This is the gripping end of a prosthetic finger, 48 a year, hinged on a link whose tongue is 6 mm wide, has a 5.2 mm bore and ends in a flat stop 6 mm from the pin axis. The stop's face lies 2 to 6 mm above the axis and, cut by the band's groove, is centred at 3.5 mm. The 11 mm long snap pin has a 4.9 mm shank, a flat-sided head 6.6 mm long, 4.05 mm wide and 1 mm thick that must not turn, and a 4.9 mm barb behind a 3.6 mm neck. A 0.5 mm closing line arrives 5.25 mm below the pin axis with up to 91 N and must be adjustable from outside, a rubber band on the back opens the joint, and objects press on a strip of rubber 8 mm wide and 1 mm thick, with up to 15 N at 33 mm from the pin.

The end has to meet an object with its pad, so it bends 45 degrees toward the palm and finishes in a 4.5 mm radius, 37.5 mm from the pin. Printed in ABS on its back, the bent end rises at 45 degrees.

The fork is 11 mm wide with a 6.6 mm slot, which leaves cheeks of 2.2 mm. One has a 5.2 mm bore and a recess for the pin's head; the other has a 3.9 mm bore and a counterbore where the barb springs out. The slot's end takes the stop: 15 × 33 / 3.5 is about 140 N.

The line rises through a sloping channel to a 2.2 mm tapping screw, 18 mm from the pin, and is clamped under its head in a 4.6 mm pocket. Easing the screw and pulling the tail adjusts it. The rubber strip lies half sunk in a seat 0.5 mm deep, which locates it for gluing.

The part in CadQuery (millimetres):

```python
"""Fingertip. The origin is on the pin axis, in the middle of the fork; X runs along the pin, Y toward the tip and Z toward the back."""

from math import acos, atan2, cos, degrees, hypot, radians, sin, tan
import cadquery as cq

PLAY = 0.3
PIN_BORE = 5.2
PIN_D = PIN_BORE - PLAY
PIN_HEAD = 6.6
PIN_HEAD_T = 1
PIN_BARB = 0.65
NECK_D = PIN_D - 2 * PIN_BARB  # the barb passes every bore freely but the last
NECK_BORE = NECK_D + PLAY
BARB_ROOM = 5.6
HEAD_ROOM = PIN_HEAD_T + 0.2  # lets a pin be pushed past home, so that its barb latches
FINGER_W, FINGER_R, TONGUE_W = 11, 6, 6
SLOT_W = TONGUE_W + 2 * PLAY
SLOT_END = FINGER_R + 0.05  # the tongue's nose stops here with the joint straight
TIP_REACH = 33
TIP_R = 4.5
TIP_CREASE, TIP_INNER_CREASE, CREASE_R = 8.6, 13, 4  # the two creases, back from the middle of the round end, and their radius
TIP_BEND = 45
TIP_DROP = TIP_CREASE * tan(radians(TIP_BEND)) + TIP_R / cos(radians(TIP_BEND)) - FINGER_R
CLAMP_Y, CLAMP_POCKET = 18, (4.6, 2.6)  # the screw that holds and adjusts a tendon
PAD_W, PAD_T, PAD_Y, PAD_END = 8, 1, 11, 350  # rubber, half sunk in the underside of a fingertip and round its end
TENDON_BORE = 2
TAB_W, TAB_REACH, BAND_GROOVE_W, BAND_FLOOR = 1.8, 5, 4, 4
BAND_H = 1
PILOT = {2.2: 1.85, 2.9: 2.4}  # for thread-forming screws, which lock themselves in the plastic


def block(xs, ys, zs):
    """A box between limits."""
    return cq.Workplane("XY", origin=(xs[0], ys[0], zs[0])).box(
        xs[1] - xs[0], ys[1] - ys[0], zs[1] - zs[0], centered=False
    )


def pin_seat(way_in=2, neck=NECK_BORE):
    """Room for a joint pin through a fork: bore, recess for the head at +X, counterbore for the barb at -X."""
    head = block(
        (FINGER_W / 2 - HEAD_ROOM, FINGER_W / 2 + way_in),
        (-PIN_BORE / 2 - 0.1, PIN_BORE / 2 + 0.1),
        (-PIN_HEAD / 2 - 0.2, PIN_HEAD / 2 + 0.2),
    )
    barb = cq.Workplane("YZ", origin=(-FINGER_W / 2 + PIN_HEAD_T + 0.1, 0, 0)).circle(BARB_ROOM / 2).extrude(-3)
    return (
        cq.Workplane("YZ", origin=(-FINGER_W / 2, 0, 0))
        .circle(neck / 2)
        .extrude(FINGER_W)
        .union(cq.Workplane("YZ").circle(PIN_BORE / 2).extrude(FINGER_W / 2))
        .union(head)
        .union(barb)
    )


def band_seat(reach=TAB_REACH):
    """The U-shaped groove round a hooked tab. It opens at Y = 0, on the face of a joint."""
    length = reach + 4.6
    seat = (
        cq.Workplane("XY", origin=(0, reach + 1.6 - length / 2, BAND_FLOOR))
        .slot2D(length, BAND_GROOVE_W, 90)
        .extrude(3.2)
    )
    for z, height, end in ((BAND_FLOOR, FINGER_R - BAND_FLOOR, reach), (BAND_FLOOR + BAND_H + 0.2, 0.8, reach + 0.5)):
        seat = seat.cut(
            cq.Workplane("XY", origin=(0, (end + 0.8) / 2, z)).slot2D(end - 0.8, TAB_W, 90).extrude(height)
        )
    return seat


def tip_points(reach):
    """The middle of a last link's round end, the crease of its underside, and the angle round that middle at which its pad leaves the round."""
    centre, crease = (reach, -TIP_DROP), (reach - TIP_INNER_CREASE, -FINGER_R)
    inner = (crease[0] - centre[0], crease[1] - centre[1])
    return centre, crease, degrees(atan2(inner[1], inner[0]) + acos(TIP_R / hypot(*inner)))


def polar(centre, r, angle):
    """The point at an angle and a distance from a centre."""
    return centre[0] + r * cos(radians(angle)), centre[1] + r * sin(radians(angle))


def tip_form(reach):
    """The outside of a last link. Its end is bent toward the palm."""
    centre, crease, touch = tip_points(reach)
    nail, front, pad = (polar(centre, TIP_R, angle) for angle in (90 - TIP_BEND, 0, touch))
    creases = cq.selectors.NearestToPointSelector(
        (0, reach - TIP_CREASE, FINGER_R)
    ) + cq.selectors.NearestToPointSelector((0, *crease))
    return (
        cq.Workplane("YZ", origin=(-FINGER_W / 2, 0, 0))
        .moveTo(0, FINGER_R)
        .lineTo(reach - TIP_CREASE, FINGER_R)
        .lineTo(*nail)
        .threePointArc(front, pad)
        .lineTo(*crease)
        .lineTo(0, -FINGER_R)
        .threePointArc((-FINGER_R, 0), (0, FINGER_R))
        .close()
        .extrude(FINGER_W)
        .edges(creases)
        .fillet(CREASE_R)
        .faces("|X")
        .edges()
        .fillet(1.5)
    )


def make_finger_pad():
    """A strip along the fingertip's underside and round its end, in the fingertip's frame."""
    centre, crease, touch = tip_points(TIP_REACH)
    round_end = [polar(centre, TIP_R, angle) for angle in (touch, (touch + PAD_END) / 2, PAD_END)]
    slope = touch + 90  # the way from the crease to the round end
    trim = CREASE_R * tan(radians(360 - slope) / 2)
    middle = (
        cq.Workplane("YZ")
        .moveTo(PAD_Y, -FINGER_R)
        .lineTo(crease[0] - trim, crease[1])
        .tangentArcPoint(polar(crease, trim, slope), relative=False)
        .lineTo(*round_end[0])
        .threePointArc(round_end[1], round_end[2])
        .wire()
    )
    return cq.Workplane("XZ", origin=(0, PAD_Y, -FINGER_R)).rect(PAD_W, PAD_T).sweep(middle)


head_d, head_h = CLAMP_POCKET
seat, rim = FINGER_R - head_h, CLAMP_Y - head_d / 2

part = (
    tip_form(TIP_REACH)
    .cut(block((-SLOT_W / 2, SLOT_W / 2), (-FINGER_R - 1, SLOT_END), (-FINGER_R - 1, FINGER_R + 1)))
    .cut(pin_seat())
    .cut(band_seat().translate((0, FINGER_R, 0)))
    .cut(make_finger_pad())
)

# The tendon runs straight from the joint up to the screw, and takes two turns under its head. To adjust it, the screw is eased and the tail pulled
part = part.cut(cq.Workplane("XY", origin=(0, CLAMP_Y, FINGER_R)).circle(head_d / 2).extrude(-head_h))
part = part.cut(cq.Workplane("XY", origin=(0, CLAMP_Y, seat)).circle(PILOT[2.2] / 2).extrude(-7.2))
tendon = (
    cq.Workplane("YZ", origin=(-TENDON_BORE / 2, 0, 0))
    .polyline(
        [
            (FINGER_R, -1.2),
            (FINGER_R, -FINGER_R),
            (FINGER_R + 1.5, -FINGER_R),
            (rim + 0.5, seat),
            (rim + 0.5, FINGER_R),
            (rim - 1.8, FINGER_R),
            (rim - 1.8, seat),
        ]
    )
    .close()
    .extrude(TENDON_BORE)
)

result = part.cut(tendon)
```
